Beside the chassis of an orchard platform stands a post, 60 mm square, that carries one end of a wall of electrical cabinets, and it has to be held off the chassis at two heights. The chassis has two rails, one above the other, 120 mm high and 380 mm between centres, whose outer faces are 100 mm from the post's inner face. The post's share of the wall is 0.47 kN, acting 255 mm out from the rails and tripled by bumps; there is one such post on each side, so 80 of these pieces are needed a year.

Two pieces share the load, one on each rail. Tripled, it is 1.4 kN at 255 mm, or 357 N m. Over the 380 mm between the rails that becomes about 940 N of pull in the upper piece and push in the lower.

Sawn 60 x 60 x 4 mm tube in S355 has about 870 mm² of section, so the pull alone is about 1 MPa. A smaller tube would carry it. This one is as wide as the post, so the faces line up and its side walls meet the post's side walls, which are as thick. The weld runs all round the joint, but its two upright runs fall on the post's rounded corners, 6 mm in radius, and must fill the groove there.

Centred on a 120 mm rail, it leaves 30 mm of rail above and below. The welds on the rail therefore lie on flat steel, clear of its rounded corners. It is 100 mm long with square ends and no holes.

The part in build123d (millimetres):

```python
"""Short outrigger. z runs outward from the rail's outer face to the post, and y is up."""

import math
from build123d import *

MAIN = (80, 120, 8)
SQ60 = (60, 60, 4)
CORNER = 1.5  # the tubes' outer corner radius, in walls
RAIL_X = 340
RAIL_OUT = RAIL_X + MAIN[0] / 2
RED_POST_X = 510


def sin(degrees):
    return math.sin(math.radians(degrees))


def cos(degrees):
    return math.cos(math.radians(degrees))


size = SQ60
length = RED_POST_X - SQ60[0] / 2 - RAIL_OUT
drilled = ()
mitres = (0, 0)

w, h, wall = size
with BuildPart() as tube:
    with BuildSketch(Plane.XY.offset(-w)):
        RectangleRounded(w, h, CORNER * wall)
        RectangleRounded(w - 2 * wall, h - 2 * wall, (CORNER - 1) * wall, mode=Mode.SUBTRACT)
    extrude(amount=length + 2 * w)
    split(bisect_by=Plane((0, 0, 0), z_dir=(-sin(mitres[0]), 0, cos(mitres[0]))), keep=Keep.TOP)
    split(bisect_by=Plane((0, 0, length), z_dir=(-sin(mitres[1]), 0, cos(mitres[1]))), keep=Keep.BOTTOM)
    for side, z, d in drilled:
        with Locations(Location((0, side * h / 2, z), (90, 0, 0))):
            Cylinder(d / 2, 3 * wall, mode=Mode.SUBTRACT)

result = tube.part
```
